A screwdriving head picks up screws by vacuum, and this body joins bit, sliding tip and suction line. Take the underside of its holder as z 0. The holder has a 12.02 mm hole, 16 mm high, with a screw from each side at z 8. A 3.97 mm bit runs down the axis through a guide bush, 7.99 mm outside and 4 mm long, which sits at the top. The hardened tip, 7.99 mm in diameter, slides from below: its upper end rests at z -2 and rises 5 mm against a spring of 7 mm diameter that is 12 mm long at rest. At the back the tip has a flat, 3.3 mm from the axis, between z -13.5 and -5.5, by which it must be kept in and kept from turning. At the front it has a second flat, also 3.3 mm from the axis, between z -14.7 and -4.3, and a 2.5 mm hole from there into its bore lets the air through. An M5 suction elbow with a 4 mm stud faces forward at z -7, and 0.7 bar of vacuum must hold. We make 300 a year.

Everything here is round and on one axis, so the body is turned. Stainless 303 cuts cleanly and won't rust in moist air. An 11.98 mm spigot fills the holder's hole, and an 18 mm barrel below stops against its underside.

From the bar, the spigot, the 4.4 mm bit bore and the bush's seat are cut together, so the bush is true to the spigot. The seat is 7.97 mm, a 0.02 mm press that also seals. The tip's bore follows from below at 8.02 mm, 0.03 mm over the tip, and ends at z 10, which gives the spring its 12 mm.

A flat milled 8 mm in front of the axis seats the elbow squarely; the wall behind it is 4 mm, as long as the stud. Opposite, an M3 hole at the same height takes a set screw that stops 0.1 mm short of the tip's flat, so that the tip slides freely. As it can't be drawn tight, thread locker holds it and seals its thread against the vacuum. At z -7 the screw's 3 mm width meets the flat's two ends exactly 5 mm of travel apart.

CAD program (CadQuery, mm):

```python
"""Nozzle body."""

import cadquery as cq

HOLDER_H = 16
NOZZLE_PORT = -7
NOZZLE_FLAT = 8
NOZZLE_ROOM = 10
NOZZLE = [(8, -17), (9, -16), (9, 0), (5.99, 0), (5.99, HOLDER_H + 0.5), (5.5, HOLDER_H + 1)]
NOZZLE_BORE, BIT_BORE, BIT_BUSH = 8.02, 4.4, (4.08, 7.99, 4)  # the bush (bore, outside, length) guides the bit, and its narrow gap holds the vacuum
BUSH_SEAT = BIT_BUSH[1] - 0.02


def drill(plane, at, d, depth):
    """A drill's body, from a place along the plane's normal (against it if depth is negative)."""
    return cq.Workplane(plane, origin=at).circle(d / 2).extrude(depth)


body = (
    cq.Workplane("XZ")
    .polyline([(0, NOZZLE[0][1]), *NOZZLE, (0, NOZZLE[-1][1])])
    .close()
    .revolve(360, (0, 0, 0), (0, 1, 0))
    .cut(drill("XY", (0, 0, NOZZLE_ROOM), NOZZLE_BORE, -30))
    .cut(drill("XY", (0, 0, 0), BIT_BORE, 30))
    .cut(drill("XY", (0, 0, NOZZLE[-1][1]), BUSH_SEAT, -BIT_BUSH[2]))  # the bush's seat
)

flat = (
    cq.Workplane("XY", origin=(0, -10, NOZZLE[0][1]))
    .box(18, 10 - NOZZLE_FLAT, -NOZZLE[0][1], centered=(True, False, False))
)
body = body.cut(flat)

# tapped holes, M5 in the flat and M3 opposite
body = body.cut(drill("XZ", (0, -NOZZLE_FLAT, NOZZLE_PORT), 5, -6))
body = body.cut(drill("XZ", (0, 9, NOZZLE_PORT), 3, 6))

result = body
```
